This is the held outer ring of a small reducer's output bearing. It also holds a fixed gear. Distances are from its rear face; 1,000 a year.

- Finger link: bore 15 mm, four radial M1.2 x 0.25 screws at 90°, 1.0 mm up, entering 1.2 to 1.4 mm.
- Gear ring: rim 9.815 ±0.003 mm, lying from 0.3 to 1.9 mm, put in from the front. It brings 0.25 N·m.
- A toothed tube, 8.78 mm over its oval, passes through the rear.
- Rollers: 36, 1.0 mm diameter, crossed at 45°, on an 11.7 mm circle at 2.8 mm. Tilt of 0.2 N·m; preload 0.001 mm.
- Inner track ring, turning: 11.6 mm outside from 2.0 mm up, 15 mm from 5.2 mm up.
- The rollers enter from outside, past a plug 2.4 mm wide. The plug reaches 3.7 mm, sits 6.4 mm from the axis, and has an M1 x 0.25 screw at 1.0 mm.

The rollers need a hard track and the screws need tough threads, so I take 16MnCr5 and case-harden only the track. The ring is turned, then its track, gear seat and outside are ground in one holding to run true together.

The seat is 9.8 ±0.003 mm, which gives 0.009 to 0.021 mm of interference. At the loosest that holds about 0.31 N·m against 0.25. A lip 0.3 mm thick stops the gear; its 9.1 mm bore clears the tube by 0.16 mm.

The track is a 90° groove with 0.98 mm of wall behind it. The 11.8 mm bore and 5.1 mm width each leave 0.1 mm to the turning ring.

The plug's pocket has a seat open to the rear face. Above it, a closed window from 1.9 to 3.7 mm locates the plug on all four sides and lets a crossed roller, 1.3 mm tall, pass. The M1 thread uses the 1.5 mm of wall under the seat. The link threads are 1.8 mm deep and stand 45° from the plug.

The part in build123d (millimetres):

```python
"""Rear ring. The held ring of the output bearing, with the outer roller track and the rear gear's seat."""

from math import cos, radians, sin, sqrt
from build123d import *

OUTER_D = 15.0
THICKNESS = 7.0
EDGE = 0.1
COLLAR_W = 1.8
SEAM = 0.1
COLLAR_Z = THICKNESS - COLLAR_W
REAR_W = COLLAR_Z - SEAM
SEAM_EDGE = 0.05
LEAD_IN = 0.3
SEAT_EDGE = 0.12  # chamfer at the mouth of the gear's seat
REAR_SEAT_D = 9.8
WEB_W = 1.9  # of the rear ring, round its gear
LIP_W = 0.3  # the gear is pressed down on it, and the inner track ring shuts it in
RELIEF_D = 9.1  # bore of the lip
MOUNT_D = 1.2
PITCH = 0.25
MOUNT_COUNT = 4
MOUNT_MOUTH = 1.45
MOUNT_Z = 1.0
MOUNT_FROM_PLUG = 45
MOUNT_DEPTH = 1.8  # of the thread in the rear ring
ROLLER_D = 1.0
TRACK_D = 11.7
TRACK_Z = 2.8
PRELOAD = 0.001  # across each roller; set by the rollers' size grade, once the gears are in
TRACK_ROOT = 0.1
TRACK_HALF = (ROLLER_D - PRELOAD) / sqrt(2)
LAND_GAP = 0.1
REAR_BORE = TRACK_D + LAND_GAP
PLUG_W = 2.4
PLUG_L = 3.7
POCKET_CORNER = 0.6
PLUG_SEAT = 6.4  # from the axis
SCREW_D = 1.0
SCREW_TAPPED = PLUG_SEAT - REAR_SEAT_D / 2  # right through


def polar(r, angle):
    return r * cos(angle), r * sin(angle)


def vee(land_r, side, z):
    """Three corners of a roller track in a land, rising along the axis; side 1 is the outer track."""
    mouth = TRACK_HALF - abs(land_r - TRACK_D / 2)
    return [(land_r, z - mouth), (TRACK_D / 2 + side * TRACK_HALF, z), (land_r, z + mouth)]


def radial(angle, r, z):
    """A plane at radius r whose normal points outward."""
    return Plane(origin=(*polar(r, radians(angle)), z), z_dir=(*polar(1, radians(angle)), 0))


REAR_MOUNTS = [MOUNT_FROM_PLUG + k * 360 / MOUNT_COUNT for k in range(MOUNT_COUNT)]


def rear_blank():
    """The turned shape that the rear ring and its plug share."""
    r, bore, seat, lip = OUTER_D / 2, REAR_BORE / 2, REAR_SEAT_D / 2, RELIEF_D / 2
    track = vee(bore, 1, TRACK_Z)
    with BuildPart() as blank:
        with BuildSketch(Plane.XZ) as section:
            Polygon((lip + SEAM_EDGE, 0), (r - EDGE, 0), (r, EDGE), (r, REAR_W - SEAM_EDGE), (r - SEAM_EDGE, REAR_W),
                    (bore + LEAD_IN, REAR_W), (bore, REAR_W - LEAD_IN), *reversed(track), (bore, WEB_W),
                    (seat + SEAT_EDGE, WEB_W), (seat, WEB_W - SEAT_EDGE), (seat, LIP_W), (lip, LIP_W), (lip, SEAM_EDGE), align=None)
            fillet(section.vertices().sort_by_distance((*track[1], 0))[0], TRACK_ROOT)
        revolve(axis=Axis.Z)
    return blank.part


def plug_room(play, corner):
    """The plug's pocket: a seat that is open to the rear face, and a closed window through the track, which locates it."""
    width, window = PLUG_W - 2 * play, PLUG_L - WEB_W - 2 * play
    with BuildPart() as room:
        with BuildSketch(Plane.YZ.offset(PLUG_SEAT)):
            RectangleRounded(width, 2 * PLUG_L, corner)
        extrude(amount=OUTER_D / 2)
        with BuildSketch(Plane.YZ.offset(PLUG_SEAT)):
            with Locations((0, PLUG_L - window / 2)):
                RectangleRounded(width, window, corner)
        extrude(amount=(REAR_SEAT_D + REAR_BORE) / 4 - PLUG_SEAT)
    return room.part


with BuildPart() as ring:
    add(rear_blank())
    add(plug_room(0, POCKET_CORNER), mode=Mode.SUBTRACT)
    with Locations(*[radial(a, OUTER_D / 2, MOUNT_Z) for a in REAR_MOUNTS]):
        CounterSinkHole(MOUNT_D / 2, MOUNT_MOUTH / 2, MOUNT_DEPTH, 90)
        Hole((MOUNT_D - PITCH) / 2, (OUTER_D - RELIEF_D) / 2)
    with Locations(radial(0, PLUG_SEAT, MOUNT_Z)):
        Hole(SCREW_D / 2, SCREW_TAPPED + EDGE)

result = ring.part
```
